Four live 400 V copper bars cross a gap of 190 mm between a steel partition and the side of a switchboard, and a two-piece guard must enclose them there. Both walls have a window 320 mm wide and 100 mm high, on one centre line. The bars stand on edge, 10 mm thick and 40 mm high, at ±45 and ±135 mm from that line, and need at least 10 mm of air to earthed metal. The partition is in place first; the switchboard is lowered in later and comes up against the guard's free end. This brief is for one of the two pieces, 400 a year. The place is dry, indoors, and the guard carries only its own weight.

A closed box can't be folded from one sheet without a seam, so I split the guard at mid-height into two equal channels. One drawing serves both: the second is the first turned over.

Each is laser-cut from 2 mm DC01 and folded twice. Outside it is 344 mm wide and 62 mm high, so the pair surrounds the window by 12 mm on every side and leaves a land for welding to the partition. It is 190 mm long and fills the gap.

Inside, the outer bars' faces lie 140 mm from the middle and the cheeks 170 mm, which leaves 30 mm of air. Above and below the bars there are 40 mm. Both are well over the 10 mm asked, so the piece needs no insulating lining. It has no holes or flanges, because it is welded to the partition before the switchboard arrives.

The part in OpenSCAD (millimetres):

```openscad
// Link duct half, drawn as the upper one.
// x = 0 and z = 0 lie on the windows' centre line. y is counted from the substation's
// front wall: the switchboard's side is at y = 1680, the partition's face at y = 1870.

$fn = 96;

CABINET_T = 2;
POST = 60;
LV_DOORWAY = 1680;
LV_Y = POST + LV_DOORWAY / 2;
PARTITION_Y = 1870;
LV_W = 520;
LINK_WINDOW = [320, 100];
BOARD_HALF = 3 * LV_W / 2;

half_w = LINK_WINDOW[0] / 2 + 12;
half_h = LINK_WINDOW[1] / 2 + 12;
bend_r = CABINET_T; // inside radius of the bends
eps = 0.01;

// Rectangle standing on y = -below, with its two top corners rounded.
module arch(half_width, height, r, below = 0) {
    hull() {
        for (side = [-1, 1])
            translate([side * (half_width - r), height - r])
                circle(r);
        translate([-half_width, -below])
            square([2 * half_width, height - r + below]);
    }
}

// Section of the folded sheet, open at the bottom.
module section() {
    difference() {
        arch(half_w, half_h, bend_r + CABINET_T);
        arch(half_w - CABINET_T, half_h - CABINET_T, bend_r, below = eps);
    }
}

translate([0, PARTITION_Y, 0])
    rotate([90, 0, 0])
        linear_extrude(PARTITION_Y - (LV_Y + BOARD_HALF))
            section();
```
